- Needed: 400 a year, for the elbow of an indoor robot arm. The part carries a status lamp and a restart button.
- Datum: the centre of a recess in a flat, machined pad; x along the recess, y across it.
- Recess: 46 × 26 mm, 24 deep. A channel for the wires leaves it toward −x, between y = 5 and 13, and runs off the pad's edge.
- Pad: flat to at least 34 mm either way in x, and from y = −18 to +30.
- Threads in the pad: two M3, at x = ±29, y = −3.
- Lamp and button: 12 mm threaded necks at x = ±13, y = 0, with 23 mm heads above and 15 mm hexagon nuts below.
- Load: a push of up to 150 N on the button.

Everything here lies in one plane, so a flat laser-cut sheet does the job: 1.5 mm aluminium 5052-H32, powder-coated.

The outline is 68 × 34 mm with 6 mm corners. It covers the recess by 11 mm at the ends and 4 mm at the sides, and stays on the pad. The wires leave beneath it through the channel.

Two 12.2 mm holes take the necks. Two 3.4 mm holes take the M3 screws, whose 5.7 mm heads clear the lamp and button by about 1.9 mm.

The thin sheet is enough for 150 N. The button's 23 mm head spans all but 1.5 mm on either side of the 26 mm recess, so a push goes almost straight into the pad.

CAD program (CadQuery, mm):

```python
"""Button plate."""

import cadquery as cq

CLEARANCE = {3: 3.4, 4: 4.5, 5: 5.5, 6: 6.6, 8: 9, 10: 11, 12: 13.5, 16: 17.5}
BUTTONS_X = (148, 174)
BOX_T = 1.5


def pair(spacing, v=0):
    return [(-spacing / 2, v), (spacing / 2, v)]


plate = (
    cq.Workplane("XY")
    .rect(68, 34)
    .extrude(BOX_T)
    .edges("|Z")
    .fillet(6)
)
buttons = (
    cq.Workplane("XY")
    .pushPoints(pair(BUTTONS_X[1] - BUTTONS_X[0]))
    .circle(6.1)
    .extrude(BOX_T)
)
screws = (
    cq.Workplane("XY")
    .pushPoints(pair(58, -3))
    .circle(CLEARANCE[3] / 2)
    .extrude(BOX_T)
)

result = plate.cut(buttons).cut(screws)
```
